A dancing robot wears an upright aerial-like ornament on each ear, for looks only. It is the highest point of the robot and will hit the floor whenever the robot falls, with people nearby.

- The ear is a round cup, 46 mm across and 13 mm deep inside, with a central peg about 18.5 mm across.
- The ornament starts inside the cup, is held against the cup's floor, and leaves through its rim.
- It may reach at most 150 mm from the ear's centre.
- It must bend under a blow and come back, with no sharp end.
- One shape must serve both sides.
- 800 a year.

A hard blade this long would snap or stab, so softness decides the material: TPU of about 85 Shore A, coloured through, so that a scrape shows less than on paint. The name alone won't do, as the hardest TPUs are as stiff as a rigid plastic. It is injection-moulded in a simple open-and-shut tool.

The blade starts 10 mm from the ear's centre, just clear of the peg, and ends at 130 mm. It is 24 mm wide up to 46 mm from the ear's centre, which gives the bond a broad root, and then tapers to 10 mm so that the tip is light. A push at the tip still bends the blade most where it leaves the cup, and the bond there is only some 10 mm long: glue in a trial blade and fold it flat both ways before the tool is cut. The tip's corners are rounded to 4 mm.

At 7.5 mm it fits inside the cup's depth. The sides have 3° of draft and one face has 1.5 mm chamfers, so the part leaves the mould easily. The outline is symmetrical about its length, so the same piece fits left and right.

The part in CadQuery (millimetres):

```python
"""Fin. Soft, so that it bends in a fall. x runs up the blade from the ear's centre, z from the cup's rim to its floor."""

import cadquery as cq

EAR_D = 46
EAR_T = 15
FIN_LENGTH = 130
FIN_W = (24, 10)
FIN_T = 7.5
FIN_ROOT = 10
WALL = 2
DRAFT = 1

FIN_Z = EAR_T - WALL - FIN_T

root, tip = FIN_W[0] / 2, FIN_W[1] / 2
fin_outline = (
    cq.Sketch()
    .polygon(
        [
            (FIN_ROOT, -root),
            (EAR_D, -root),
            (FIN_LENGTH, -tip),
            (FIN_LENGTH, tip),
            (EAR_D, root),
            (FIN_ROOT, root),
            (FIN_ROOT, -root),
        ]
    )
    .vertices(">X")
    .fillet(tip - 1)
    .reset()
)

fin = (
    cq.Workplane("XY")
    .workplane(offset=FIN_Z)
    .placeSketch(fin_outline)
    .extrude(FIN_T, taper=3 * DRAFT)
    .faces(">Z")
    .edges()
    .chamfer(1.5)
)

result = fin
```
